- The bottom and sides of a small dough mixer that kneads about 150 g a batch.
- Datum: the mixer shaft's axis, which lies level.
- Paddles on the shaft sweep a radius of 32.7 mm at 400 rpm, with 2 Nm.
- The trough spans two end walls, 281 mm apart inside, which reach 42 mm below and 60 mm above the axis. It is fixed to them for good.
- Dough leaves through one end wall. Its opening is the lower half of a ring, with an outer radius of 35 mm.
- A lid rests on the trough's upper edges. Its skirts are 76 mm apart inside.
- No dough may stay in corners. The mixer is taken out and washed daily.
- 100 a year.

The dough has to slide out through the end wall, so the bottom is a half round of 35 mm inside radius, flush with the outlet's edge. The paddles pass it with 2.3 mm to spare, which leaves only a thin layer of dough behind.

Two straight sides rise 38 mm above the axis. The lid then lies over 5 mm clear of the paddles, and flour can fall in from above.

One blank of 1.5 mm stainless 304, laser cut and rolled to a U, makes bottom and sides without a seam or a corner. Its outside width of 73 mm leaves 1.5 mm to each of the lid's skirts. At 281 mm it just fills the space between the end walls and is welded to them along the whole joint, ground smooth inside, so that no crack there holds dough. The U shape and the end walls make so thin a sheet stiff enough for 2 Nm and daily handling.

The part in OpenSCAD (millimetres):

```openscad
// Trough. The mixer shaft's axis runs along y at x = 265, z = 640; z is up.

$fn = 192;

line_x = 265;
mixer_z = 640;
trough_r = 35;
mixer_y = [211, 500];
SHEET = 1.5;  // thickness of the trough's sheet
BRACKET_T = 4;
TROUGH_WALL = 38;

r = trough_r + SHEET;
eps = 0.01;

// Round bottom about the origin, with straight walls up to the given height
module u_shape(radius, height) {
    circle(radius);
    translate([-radius, 0])
        square([2 * radius, height]);
}

translate([line_x, mixer_y[1] - BRACKET_T, mixer_z])
    rotate([90, 0, 0])
        linear_extrude(mixer_y[1] - mixer_y[0] - 2 * BRACKET_T)
            difference() {
                u_shape(r, TROUGH_WALL);
                u_shape(trough_r, TROUGH_WALL + eps);
            }
```
